A washed-down servo motor, built 200,000 times a year, needs a lid over its encoder that also carries the encoder's plug. From the joint face, the encoder and its connector reach 16.1 mm; the motor's rear shield offers a pilot 67.96 mm across and 2.5 mm high, with a 1.5 mm O-ring round its foot. Seen from behind, M3 threads in the shield lie at (−21.5, 35.5) and its quarter turns. M4 screw heads, 7 mm across and 4 mm high, stand on the joint at (21.5, 35.5) and its quarter turns. The body is 80 mm square, its corners relieved 25 mm from the middle planes. On top, the plug covers 27.4 × 15 mm, centred 11.3 mm right of the middle and 10.3 mm behind the joint. It needs M2 threads at (22.2, 15), (0.4, 5.6), (15.6, 8.5) and (7, 8.5), measured likewise, and a way in for seven wires.

A closed cup with notches on both faces suits die casting, here in A380. It is 19.3 mm long with a 2.7 mm end wall, so its floor clears the connector by 0.5 mm.

The joint face is turned together with a 68 mm bore and a rebate 1.2 mm deep, which squeezes the O-ring by 0.3 mm. The four M3 screws stand outside that ring, so their holes need no seal.

Slots 4.3 mm deep clear the M4 heads. The M3 heads lie in notches 5.8 mm deep at the far end. Both kinds open to the sides and are drafted 3.5°, so the die forms them without slides. The thick corners are cored.

The top is milled flat at 39.3 mm from the axis, because a drafted face cannot seat a gasket. A 14 × 5 mm slot lets the wires through, and the M2 threads are 3.6 mm deep, short of the encoder's room. The one at (22.2, 15) limits the corner cores: a core 11 mm long would end 15.3 mm behind the joint, and the drill would break 0.8 mm into it. All four are therefore 8.5 mm long, which leaves 1.2 mm of metal between core and thread. A ramp in the middle of the left and right faces runs out at the rear.

The part in CadQuery (millimetres):

```python
"""Encoder cover."""

from math import cos, radians, sin, tan
import cadquery as cq

FRAME = 80
PLAIN_LENGTH, BRAKE_SECTION = 107.3, 34.2
LENGTH = PLAIN_LENGTH + BRAKE_SECTION
COVER_L = 19.3
COVER_AT = LENGTH - COVER_L
LAND, RELIEF_R, EDGE_R = 25, 8.5, 3  # half width of the flat sides; the corners are relieved for M6 bolts with ISO 7089 washers
TIE = (21.5, 35.5)  # the body screws stand in a pinwheel, one beside each corner
NOTCH_W = 8.2
NOTCH_DEPTH = 4.3
COVER_SCREW = (-TIE[0], TIE[1])
COVER_HOLE, COVER_NOTCH_DEPTH = 3.4, 5.8
RAMP_W, RAMP_L, RAMP_DEPTH = 11.6, 10.5, 1.4
INNER_DRAFT = 3.5
COVER_DRAFT = 1.2
STOCK = 0.4
PITCH = {2: 0.4, 3: 0.5, 4: 0.7, 6: 1, 10: 1}
SQUEEZED = 1.2
GROOVE_W = 2
COVER_RING_D = 68
COVER_PILOT_H = 2.5
COVER_WALL = 2.7
COVER_CORE_AT, COVER_CORE_D, COVER_CORE_L, COVER_LEAD_L = (21, 34.6), 4, 8.5, 8.4  # the cores end 1.2 short of the plug's thread in one corner
CAST_FILLET = 1.5
GASKET_FITTED = 0.8
PAD_Y = 39.3  # milled seat of the encoder plug
SIGNAL = dict(
    at=(-11.3, 132.5, FRAME / 2 + PAD_Y + GASKET_FITTED), size=(27.4, 15),
    screws=[(-10.9, 4.7), (10.9, -4.7)],
    socket_screws=[(-4.3, -1.8), (4.3, -1.8)], slot=(14, 5, 3),
)
M2_DEPTH = 3.6
M2_DRILL_L = 4.2
COVER_SLOT_DEPTH = 14


def turned(point, angle):
    """A point of the XY plane, turned about Z."""
    x, y, a = *point, radians(angle)
    return x * cos(a) - y * sin(a), x * sin(a) + y * cos(a)


def pattern(point, count=4, start=0):
    return [turned(point, start + k * 360 / count) for k in range(count)]


def revolved(points):
    """The solid of a half section through (radius, z) points, revolved about Z."""
    return cq.Workplane("XZ").polyline(points).close().revolve(360, (0, 0, 0), (0, 1, 0))


def slope(height, angle):
    return height * tan(radians(angle))


def tap_drill(d):
    return d - PITCH[d]


def tapped_hole(d, thread_l, drill_l):
    """A blind tapped hole that goes down from z = 0."""
    core = tap_drill(d) / 2
    return revolved([(0, 0), (d / 2, 0), (d / 2, -thread_l), (core, -thread_l), (core, -drill_l), (0, -drill_l - slope(core, 31))])


def on_top(plug, point, start):
    """Where a point of a plug's plan lies on top of a piece that starts at that station: X and Z."""
    return -plug["at"][0] - point[0], plug["at"][1] + point[1] - start


def top_plane(height):
    """A plane on top of the body, whose x and y are a piece's X and -Z."""
    return cq.Plane(origin=(0, height, 0), xDir=(1, 0, 0), normal=(0, 1, 0))


BLIND_M2 = tapped_hole(2, M2_DEPTH, M2_DRILL_L)


def cover_body():
    side = FRAME / 2
    outline = cq.Workplane("XY", origin=(0, 0, -STOCK)).moveTo(side, EDGE_R - LAND)
    for a in range(0, 360, 90):
        outline = (
            outline
            .lineTo(*turned((side, LAND - EDGE_R), a))
            .tangentArcPoint(turned((side - EDGE_R, LAND), a), relative=False)
            .lineTo(*turned((LAND + RELIEF_R, LAND), a))
            .tangentArcPoint(turned((LAND, LAND + RELIEF_R), a), relative=False)
            .lineTo(*turned((LAND, side - EDGE_R), a))
            .tangentArcPoint(turned((LAND - EDGE_R, side), a), relative=False)
        )
    return outline.close().extrude(COVER_L + STOCK, taper=COVER_DRAFT).faces(">Z").edges().fillet(0.8)


def corner_notches(screw, width):
    """Clears the four corners that hold a screw's head, open to both sides."""
    side = 1 if screw[0] > 0 else -1
    return (
        cq.Sketch()
        .push(pattern((screw[0] + side * width / 2, screw[1] + width / 2)))
        .rect(2 * width, 2 * width)
        .reset()
        .vertices()
        .fillet(width / 2 - 0.5)
    )


def screw_slots():
    """The room over the heads of the rear shield's screws."""
    return (
        cq.Workplane("XY", origin=(0, 0, -STOCK))
        .placeSketch(corner_notches(TIE, NOTCH_W))
        .extrude(NOTCH_DEPTH + STOCK, taper=INNER_DRAFT)
    )


def encoder_cover_casting():
    depth, mouth = COVER_L - COVER_WALL, COVER_RING_D / 2 - STOCK
    room = (
        cq.Workplane("XY", origin=(0, 0, -STOCK))
        .circle(mouth)
        .extrude(depth + STOCK, taper=2.5)
        .faces(">Z").edges().fillet(CAST_FILLET)
    )
    casting = cover_body().cut(room)
    # Slots over the heads of the rear shield's screws, and notches for the cover's own
    notches = (
        cq.Workplane("XY", origin=(0, 0, COVER_L))
        .placeSketch(corner_notches(COVER_SCREW, NOTCH_W))
        .extrude(-COVER_NOTCH_DEPTH, taper=INNER_DRAFT)
    )
    casting = casting.cut(screw_slots()).cut(notches)
    # The corners are cored, above the slots and as a lead for the screw holes
    for point, start, length in ((COVER_CORE_AT, NOTCH_DEPTH, COVER_CORE_L), (COVER_SCREW, -STOCK, COVER_LEAD_L)):
        cores = (
            cq.Workplane("XY", origin=(0, 0, start))
            .pushPoints(pattern(point))
            .circle(COVER_CORE_D / 2)
            .extrude(length, taper=INNER_DRAFT)
        )
        casting = casting.cut(cores)
    # A ramp in the middle of each side
    foot = FRAME / 2 - slope(COVER_L - RAMP_L, COVER_DRAFT)
    ramp = (
        cq.Workplane("XZ")
        .polyline([(foot, COVER_L - RAMP_L), (FRAME / 2 + 1, COVER_L - RAMP_L), (FRAME / 2 + 1, COVER_L), (FRAME / 2 - RAMP_DEPTH, COVER_L)])
        .close()
        .extrude(RAMP_W / 2, both=True)
    )
    return casting.cut(ramp).cut(ramp.mirror("YZ"))


COVER_BORE = [(COVER_RING_D / 2 + GROOVE_W, 0), (COVER_RING_D / 2 + GROOVE_W, SQUEEZED), (COVER_RING_D / 2 + 0.3, SQUEEZED),
              (COVER_RING_D / 2, SQUEEZED + 0.3), (COVER_RING_D / 2, COVER_PILOT_H + 0.5), (COVER_RING_D / 2 - 1, COVER_PILOT_H + 0.5)]
PAD_FROM = -SIGNAL["at"][0] - SIGNAL["size"][0] / 2 - 0.3

cover = encoder_cover_casting()
cover = cover.cut(revolved([(0, -1), (FRAME, -1), (FRAME, 0), *COVER_BORE, (0, COVER_BORE[-1][1])]))
cover = cover.cut(cq.Workplane("XY").pushPoints(pattern(COVER_SCREW)).circle(COVER_HOLE / 2).extrude(COVER_L))

# Seat, lead slot and tapped holes of the encoder plug
cover = cover.cut(cq.Workplane("XY").box(FRAME / 2, 1, COVER_L, centered=False).translate((PAD_FROM, PAD_Y, 0)))
length, width, offset = SIGNAL["slot"]
x, z = on_top(SIGNAL, (0, offset), COVER_AT)
cover = cover.cut(cq.Workplane(top_plane(PAD_Y)).center(x, -z).slot2D(length, width).extrude(-COVER_SLOT_DEPTH))
for point in SIGNAL["screws"] + SIGNAL["socket_screws"]:
    x, z = on_top(SIGNAL, point, COVER_AT)
    place = cq.Location(top_plane(PAD_Y)) * cq.Location((x, -z, 0))
    cover = cover.cut(cq.Workplane(obj=BLIND_M2.val().moved(place)))

result = cover
```
